Each zoom eyepiece needs a fixed tube that guides its moving parts and slides in the body for focusing; 100,000 a year. Sizes in mm, heights from the bridge arm's underside, on the eyepiece axis.

- Outside: a 25 bore in the body, from −22.2 to −5.5; the eyepiece rises 8 from there.
- Arm: a 26.2 hole through it, top face at 5.4, and a clamping face at 1.8, 29.4 across, sunk in the underside.
- Above the arm: a head with a 26 x 0.5 thread up to 9.7, then a 25 bore with its ceiling at 20.5.
- Inside: a greased cam tube, 22.33 across, from −26.8 to 20.0, turning 90° and pressed down with 10 N.
- Two 2.5 pins, 12.4 out from the axis, must travel straight, without turning: −15.5 to −23.3, and 0 to 17.
- Opposite them a 1.9 driving pin swings 90° at −2.6. The ring that carries it turns on the tube's outside, with a 25 bore from −5 to 0.3 and above that a recess 29.9 across.
- Lens cells, 19.93 across, must clear the front end.

The tube slides outside and guides inside, so both faces must be round and concentric. It is turned from 6061 aluminium and anodised. The outside is 24.93 mm, for 0.07 mm of play before anodising; the bore is 22.4 mm, for the same play on the cam tube. The cam tube bears only on a 4 mm land at each end, and the bore between them is relieved to cut drag.

A lip 0.7 mm thick at the front takes the 10 N thrust. Its 20.3 mm opening clears the lens cells. A flange 29 mm across meets the arm's clamping face, and the 26 x 0.5 thread above it lets the head clamp the arm between them.

Two straight slots, 2.54 mm wide, guide the pins with 0.04 mm of play and run 0.5 mm past each end of travel. A cross window on the other side, 2.6 mm high, clears the driving pin with 3 degrees to spare each way. All three are milled from two sides.

The part in OpenSCAD (millimetres):

```openscad
// Guide sleeve. The lip in its front end is the cam tube's thrust face.

$fn = 96;

// play of the greased tubes that guide the lenses, and of the pins in their slots, before anodising
FIT = 0.07;
SLOT_FIT = 0.04;
SWING = 90;
TUBE_BORE = 25;
BOSS_D = 29.4;
BOSS_Z = 1.8;
SLEEVE_END = -27.5;
SLEEVE_TOP = 19.7;
SLEEVE_BORE = 22.4;
SLEEVE_THREAD = 26;
SLEEVE_LAND = 4;
FLANGE_T = 1.2;
THREAD_TOP = 9.4;
LIP_BORE = 20.3;
LIP_T = 0.7;
OVERRUN = 3;
PIN_D = 2.5;
SLEEVE_D = TUBE_BORE - FIT;
CAM_END = SLEEVE_END + LIP_T;
DOG_Z = -2.6;
DOG_D = 1.9;
FRONT_PIN = -15.5;
FRONT_RISE = -7.8;
REAR_PIN = 0;
REAR_RISE = 17;

// A slot along x, centred, with its length over the round ends.
module slot(length, d) {
    hull()
        for (side = [-1, 1])
            translate([side * (length - d) / 2, 0]) circle(d = d);
}

// Outline in y and z: the followers' two straight slots.
module straight() {
    for (follower = [[FRONT_PIN, FRONT_RISE], [REAR_PIN, REAR_RISE]]) {
        pin = follower[0];
        rise = follower[1];
        translate([0, pin + rise / 2])
            rotate(90) slot(abs(rise) + PIN_D + 1, PIN_D + SLOT_FIT);
    }
}

// Outline in y and z: the window in which the dog screw runs clear.
module window() {
    translate([0, DOG_Z])
        slot(SLEEVE_D * sin(SWING / 2 + OVERRUN + asin(DOG_D / SLEEVE_D)), DOG_D + 0.7);
}

// The sleeve's (radius, height) corners.
module sleeve_profile() {
    r = SLEEVE_D / 2;
    thread = SLEEVE_THREAD / 2;
    flange = BOSS_D / 2 - 0.2;
    bore = SLEEVE_BORE / 2;
    lip = LIP_BORE / 2;
    low = CAM_END + SLEEVE_LAND;
    high = SLEEVE_TOP - SLEEVE_LAND;

    // From the flange to the front end.
    front = [
        [flange, BOSS_Z - FLANGE_T],
        [r, BOSS_Z - FLANGE_T],
        [r, SLEEVE_END + 0.3],
        [r - 0.3, SLEEVE_END]
    ];
    // From the rear end to the flange.
    rear = [
        [r, SLEEVE_TOP],
        [r, THREAD_TOP + 0.5],
        [thread, THREAD_TOP],
        [thread, BOSS_Z],
        [flange, BOSS_Z]
    ];
    // The recess between the two lands that bear the cam tube.
    recess = [
        [bore, low],
        [bore + 0.1, low + 1],
        [bore + 0.1, high - 1],
        [bore, high]
    ];

    polygon(concat(
        rear,
        front,
        [[lip, SLEEVE_END], [lip, CAM_END], [bore, CAM_END]],
        recess,
        [[bore, SLEEVE_TOP]]
    ));
}

module sleeve() {
    difference() {
        rotate_extrude() sleeve_profile();
        translate([-BOSS_D, 0, 0])
            rotate([90, 0, 90]) linear_extrude(BOSS_D) straight();
        rotate([90, 0, 90]) linear_extrude(BOSS_D) window();
    }
}

sleeve();
```
